The plunger of a hand pump seals with a leather cup and carries a valve. This piece is its lower half. Heights are from the face on which the cup lies.
- Cup: 4 mm leather, 47 mm hole. A cage with an M48 x 2 female thread, from 5.4 to 15.4 mm up, clamps it from above.
- Valve: a 41 mm disc that shuts at 16 mm up. Its 7.7 mm stem hangs on the axis to 11 mm below the face, lifts 8 mm and needs guiding.
- Bore 76.2 mm. The plunger rocks by 2.6° about a point 15 mm up, and no metal may touch the bore.
- At the bottom of the stroke it must press a lever nose, 32 mm from the axis, with its lowest face 11 mm below the datum. The plunger may be turned to any angle. Inside radius 27 it must stay 6 mm higher.
- Loads: 340 N down from the water, 540 N up from below.
- It must be possible to hold it while the cage is tightened. 4,000 a year.

The nose can meet this piece at any angle, so the pressing face is a full ring, 58 to 70 mm across and 6 mm deep, under the flange. The flange is also 70 mm across, which leaves 3.1 mm to the bore. Rocking uses 1.2 mm of that at the ring's lower edge.

I cast it in grey iron, then cut seat, neck, thread and guide in one chucking, so the valve's seat is square to its stem. It is zinc plated.

The neck's top is the seat, about 5 mm wide round a 34.6 mm throat. A bar 8 mm wide crosses the throat and carries the guide, 15 mm long with an 8 mm hole. With the valve fully open, 13 mm of stem is still guided. The bar is also what a pin spanner holds while the cage is screwed down. About 530 mm² of throat stays open for the water.

The model, in CadQuery:

```python
"""Cup holder."""

import cadquery as cq

CAGE_THREAD = (48, 2)
PORT_D = 34
FLANGE_R, FLANGE_T, NECK_H, NECK_CHAMFER = 35, 5, 16, 1.3
TRIP_R, TRIP_H = 29, 6  # a ring under the flange, which meets the lever nose however it is turned
GUIDE_R, GUIDE_TOP, GUIDE_D = 7.5, 10, 8
CROSS_BAR_W, CROSS_BAR_H = 8, 9

holder = (
    cq.Workplane("YZ")
    .polyline([
        (PORT_D / 2 - 0.5, -FLANGE_T),
        (TRIP_R, -FLANGE_T),
        (TRIP_R + 0.5, -FLANGE_T - TRIP_H),
        (FLANGE_R - 0.2, -FLANGE_T - TRIP_H),
        (FLANGE_R, -FLANGE_T),
        (FLANGE_R - 0.2, 0),
        (CAGE_THREAD[0] / 2, 0),
        (CAGE_THREAD[0] / 2, NECK_H - NECK_CHAMFER),
        (CAGE_THREAD[0] / 2 - NECK_CHAMFER, NECK_H),
        (PORT_D / 2 + 0.3, NECK_H),
    ])
    .close()
    .revolve(360, (0, 0), (0, 1))
    .edges("%CIRCLE")
    .filter(lambda e: abs(e.radius() - TRIP_R) < 0.01)
    .fillet(2)
)

# takes a pin spanner, and carries the stem's guide
cross_bar = (
    cq.Workplane("XY", origin=(0, 0, -FLANGE_T))
    .rect(PORT_D + 6, CROSS_BAR_W)
    .extrude(CROSS_BAR_H, taper=2)
)
guide = cq.Workplane(
    obj=cq.Solid.makeCone(GUIDE_R, GUIDE_R - 0.5, FLANGE_T + GUIDE_TOP, pnt=cq.Vector(0, 0, -FLANGE_T))
)

result = (
    holder.union(cross_bar)
    .union(guide)
    .faces(">Z")
    .workplane(origin=(0, 0, 0))
    .hole(GUIDE_D)
)
```
